- Carries the left drive wheel, motor and gears of a floor robot, and swings 24° about the motor's axis. Datum: motor axis and motor mounting face; mm.
- Motor, inboard: 24.4 × 30.8, pilot 6.4, two M2.5 screws 17 apart.
- On a line falling 10° to the tail: 2 mm gear pins at 13.5 and 27.5; 5 mm axle at 46.1, in a 9 × 5 bush.
- Gears 22.6, 22.6 and 30.7 across; the first starts 2.1 outboard.
- Cover: joint 8.8 outboard; 2.2 screws at 25.5 along, 16.5 above and below, and 8 along, 16.5 below.
- Chassis bearing: 27.6 bore, 18.5 to 20.3 inboard.
- Tyre: 60 diameter, 1 to 16 inboard.
- Spring: 7 N toward the tail, hooked above the motor axis, 20.7 from it and 7.5 outboard.
- Wheel housing: roof 15 to 16.8 above the motor axis, under the spring. A slot in it lets the spring's lever through, and the slot's end stops the drop; a rib 19 above the axle stops the rise.
- Wheel load 19 N, torque 0.4 N m; dust and hair.
- 50,000 a year.

Gear centres, motor and wheel bearing all hang on this one piece, so it is moulded in glass-filled nylon, which is stiff and stands the motor's warmth.

The motor sits in a sleeve whose outside is also the pivot. The sleeve is 27.7 mm across at its root and tapers to run freely in the 27.6 mm bearing. It passes the tyre with 46.1 − 30 − 13.85 = 2.2 mm to spare.

The gear case is an open tray with a 1.8 mm floor and 1.6 mm walls, 28 mm wide and widening to a 38 mm round end for the last gear. Bosses hold the pressed pins and the bush, and a groove round the first pin keeps that gear's gate mark from rubbing.

The spring's lever is 5 mm wide and 2.6 mm thick. 7 N acting 6.7 mm above its root gives 47 N mm / 10.8 mm³, about 4 MPa. It leans 8° forward, so that its notch swings evenly about the upright.

The part in OpenSCAD (millimetres):

```openscad
// Left gear arm.

$fn = 96;
eps = 0.01;

THIN = 1.8;
DRAFT = 0.6;
PILOT = 1.75;  // cored holes for the 2.2 thread-forming screws
CLEAR = 2.7;
PIN_PRESS = 1.97;
WELL_X = 84;
WHEEL_STAGES = [[0.5, 10, 44], [0.5, 12, 44], [0.6, 12, 50]];  // module, pinion, wheel: 67 to 1
ARM_X = 102.5;
ARM_SEAM = 8.8;
ARM_R = 14;
ARM_END_R = 19;
ARM_WALL = 1.6;
ARM_SLOPE = 10;
function station(k) = k == 0 ? 0 :
    station(k - 1) + WHEEL_STAGES[k - 1][0] * (WHEEL_STAGES[k - 1][1] + WHEEL_STAGES[k - 1][2]) / 2;
ARM_STATIONS = [for (k = [0:3]) station(k)];
ARM_SCREWS = [[25.5, 16.5], [25.5, -16.5], [8, 16.5]];  // along and across the arm
SLEEVE_L = 21;
GEAR_LEVELS = [[2.1, 5.1], [5.7, 8.7], [9.6, 13.4]];  // the three large wheels, across the arm
FIRST_RELIEF = [9, 0.45];
GEAR_PINS = [1, 3];
BUSH_D = 9;
BUSH_L = 5;
BUSH_Z = 2;
AXLE_D = 5;
// the spring's lever on the arm
LUG_T = 2.6;
LUG_HALF = 2.5;
LUG_L = 20.7;
LUG_NOTCH = 1;
LUG_LEAN = 8;  // it leans forward, so that its notch swings evenly about the upright and the spring stays over the housing's roof
// the motor's screws and pilot
MOTOR_PITCH = 17;
MOTOR_BOSS = 6.4;
MOTOR_SEAT = 1.5;  // wall under the motor screws' heads
WHEEL_MOTOR = 24.4;

first = [ARM_STATIONS[1], 0];
second = [ARM_STATIONS[2], 0];
axle = [ARM_STATIONS[3], 0];
bosses = [GEAR_LEVELS[0][0] + 1.3, GEAR_LEVELS[1][0] - 0.15];

// A disc that rises or sinks from diameter d at z0 to z1, and narrows by the draft.
// It reaches back past z0 by over, at the same slope.
module disc(d, z0, z1, draft = DRAFT, over = eps) {
    way = sign(z1 - z0);
    h = abs(z1 - z0);
    translate([0, 0, z0 - way * over])
        mirror([0, 0, way < 0 ? 1 : 0])
            cylinder(h = h + over, r1 = d / 2 + over * tan(draft), r2 = d / 2 - h * tan(draft));
}

// Children in the arm's frame: x along the arm, y across it.
module on_arm(at = [0, 0]) {
    rotate([0, 0, ARM_SLOPE]) translate(at) children();
}

module arm_body() {
    on_arm() {
        hull()
            for (at = [[0, 0], axle])
                translate(at) disc(2 * ARM_R, ARM_SEAM, 0, 0.8, 0);
        translate(axle) disc(2 * ARM_END_R, ARM_SEAM, 0, 0.8, 0);
        // screw ears
        for (s = ARM_SCREWS)
            hull()
                for (k = [1, 0.8])
                    translate([s[0], s[1] * k]) disc(5.4, ARM_SEAM, 0, 0.8, 0);
    }
}

module lever() {
    rotate([0, 0, -LUG_LEAN])
        translate([0, 0, ARM_SEAM - LUG_T])
            linear_extrude(LUG_T)
                difference() {
                    polygon([
                        [-LUG_HALF, -ARM_R + 1], [LUG_HALF, -ARM_R + 1], [LUG_HALF, 2 - LUG_L],
                        [0.8, -LUG_L - 2.4], [-LUG_HALF, -LUG_L - 2.4]
                    ]);
                    translate([-LUG_HALF, -LUG_L]) circle(LUG_NOTCH);
                }
}

module thrust_rib() {
    foot = WELL_X + 0.4 - ARM_X;
    h = ARM_SEAM - foot;
    size = [2.2, 3];
    small = [for (s = size) s - 2 * h * tan(DRAFT)];
    translate([0, ARM_R + 0.2, foot])
        linear_extrude(h, scale = [size[0] / small[0], size[1] / small[1]])
            square(small, center = true);
}

// A round pocket whose floor blends into its walls.
module room(radius, r = 0.6) {
    zc = THIN + r;
    rc = radius - (ARM_SEAM - zc) * tan(DRAFT) - r / cos(DRAFT);
    steps = 10;
    rotate_extrude()
        polygon(concat(
            [[0, ARM_SEAM + eps], [0, THIN]],
            [for (i = [0:steps])
                let (a = -90 + (90 - DRAFT) * i / steps)
                [rc + r * cos(a), zc + r * sin(a)]],
            [[radius + eps * tan(DRAFT), ARM_SEAM + eps]]
        ));
}

module arm_hollow() {
    on_arm() {
        hull()
            for (at = [[0, 0], axle])
                translate(at) room(ARM_R - ARM_WALL);
        translate(axle) room(ARM_END_R - ARM_WALL);
    }
}

module right_gear_arm() {
    difference() {
        union() {
            difference() {
                union() {
                    difference() {
                        union() {
                            arm_body();
                            lever();
                        }
                        arm_hollow();
                    }
                    disc(2 * ARM_R - 0.3, 0, -SLEEVE_L);  // motor sleeve and inner pivot
                    thrust_rib();
                }
                disc(WHEEL_MOTOR + 0.1, 0, -SLEEVE_L - eps, -DRAFT, 0);
                on_arm(first) disc(FIRST_RELIEF[0], THIN, THIN - FIRST_RELIEF[1], 0);
            }
            on_arm(first) disc(4.4, THIN - FIRST_RELIEF[1], bosses[0], 0);
            on_arm(second) disc(4.6, THIN, bosses[1]);
            on_arm(axle) disc(BUSH_D + 3.6, THIN, BUSH_Z + BUSH_L);
        }

        // gear pins
        for (i = [0, 1])
            on_arm([first, second][i]) {
                disc(PIN_PRESS, ARM_SEAM, GEAR_PINS[i], 0);
                disc(PIN_PRESS + 0.6, bosses[i], bosses[i] - 0.4, 45);
            }

        on_arm(axle) {
            disc(BUSH_D - 0.08, BUSH_Z + 2.9, BUSH_Z, 0);
            disc(BUSH_D - 0.08, BUSH_Z + 2.9, ARM_SEAM, -6);  // leads the bush in
            disc(AXLE_D + 0.6, 0, BUSH_Z + eps, 0);
        }

        on_arm() disc(MOTOR_BOSS + 0.1, 0, THIN + eps, 0);
        for (s = [1, -1])
            on_arm([0, s * MOTOR_PITCH / 2]) {
                disc(CLEAR, 0, THIN + eps, 0);
                disc(5.4, THIN, MOTOR_SEAT, 0);
            }

        for (at = ARM_SCREWS)
            on_arm(at) disc(PILOT + (ARM_SEAM - 1.5) * tan(DRAFT), ARM_SEAM, 1.5);
    }
}

mirror([0, 1, 0]) right_gear_arm();
```
